- Rotating core of a driven roller that pulls window profiles through a machine. Datum: its front end face.
- Carries a polyurethane sleeve, 44 mm bore and 200 mm long, from the datum back.
- Front support: a fixed pin, 15 mm in diameter, reaches 9 mm behind the datum and carries a 6002 bearing (15 x 32 x 9).
- Rear support: a flange bearing for a 20 mm shaft, its middle at 219.5 mm; its ring locks to the shaft.
- Chain sprockets with 20 mm bore and 6 mm keyway, teeth at 239 and 264.5 mm, hubs 22 mm further back. One roller carries both, its twin only the first.
- A wall stands at 295 mm.
- Load: 590 N on the sleeve, 24 N m at starting, 267 rpm. Chain pitch radius 22.9 mm.
- 50 a year.

At starting, the outer chain pulls 24 / 0.0229 = 1,048 N, 45 mm beyond the rear bearing. That bends the 20 mm journal with 47 N m, or 60 MPa, so C45 needs no hardening.

I turn core and journal in one piece: a 44 mm barrel 200 mm long, then 87 mm of journal. The front bearing's outer ring turns, so it gets the press fit, in a seat 31.98 mm wide and 9 mm deep. Behind it a 25 mm relief keeps the shoulder off the inner ring. The bearing can float on its pin, while the rear bearing locates the core.

Two key seats, 20 mm long and 3.5 mm deep, are milled in line under the sprockets' hubs. Both rollers get both seats, so there is one part to make and stock. Blackening adds no thickness that would upset the fits.

The model, in OpenSCAD:

```openscad
// Feed roller core.

$fn = 96;

ROLLER_L = 200;
TRACK_Y = 40;  // the space for the roller: its start, from the front of the machine's stand, and its width
TRACK_W = 208;
ROLLER_GAP = (TRACK_W - ROLLER_L) / 2;
CORE_D = 44;
JOURNAL = 20;
SHAFT_PLAY = 0.02;
STEEL_PRESS = 0.02;
FEED_JOURNAL_L = 87;
KEY = 6;  // DIN 6885 A; KEY_AT from the sprocket's teeth
KEY_L = 20;
KEY_DEEP = 3.5;
KEY_AT = 10;
CHAIN_Y = [283, 308.5];  // the sprockets' teeth, also from the stand's front; the core's front end face, at z = 0 here, stands at 44
B6002 = [15, 32, 9, 20.4];
LEAD_IN = 0.5;

// A DIN 6885 A seat on the +x side of a journal, about z.
module keyway(z) {
    translate([JOURNAL / 2 - KEY_DEEP, 0, z])
        hull()
            for (side = [-1, 1])
                translate([0, 0, side * (KEY_L - KEY) / 2])
                    rotate([0, 90, 0])
                        cylinder(d = KEY, h = KEY);
}

// A steel core with a bearing seat in its front end and a journal at the rear.
module roller_core(length, journal_length) {
    r = CORE_D / 2;
    j = (JOURNAL - SHAFT_PLAY) / 2;
    seat = (B6002[1] - STEEL_PRESS) / 2;
    end = length + journal_length;

    rotate_extrude()
        polygon([
            [0, 2 * B6002[2]],
            [seat - 3.5, 2 * B6002[2]],
            [seat - 3.5, B6002[2]],
            [seat, B6002[2]],
            [seat, LEAD_IN],
            [seat + LEAD_IN, 0],
            [r - 1, 0],
            [r, 1],
            [r, length - 1],
            [r - 1, length],
            [j, length],
            [j, end - 1],
            [j - 1, end],
            [0, end]
        ]);
}

difference() {
    roller_core(ROLLER_L, FEED_JOURNAL_L);
    for (y = CHAIN_Y)
        keyway(y + KEY_AT - TRACK_Y - ROLLER_GAP);
}
```
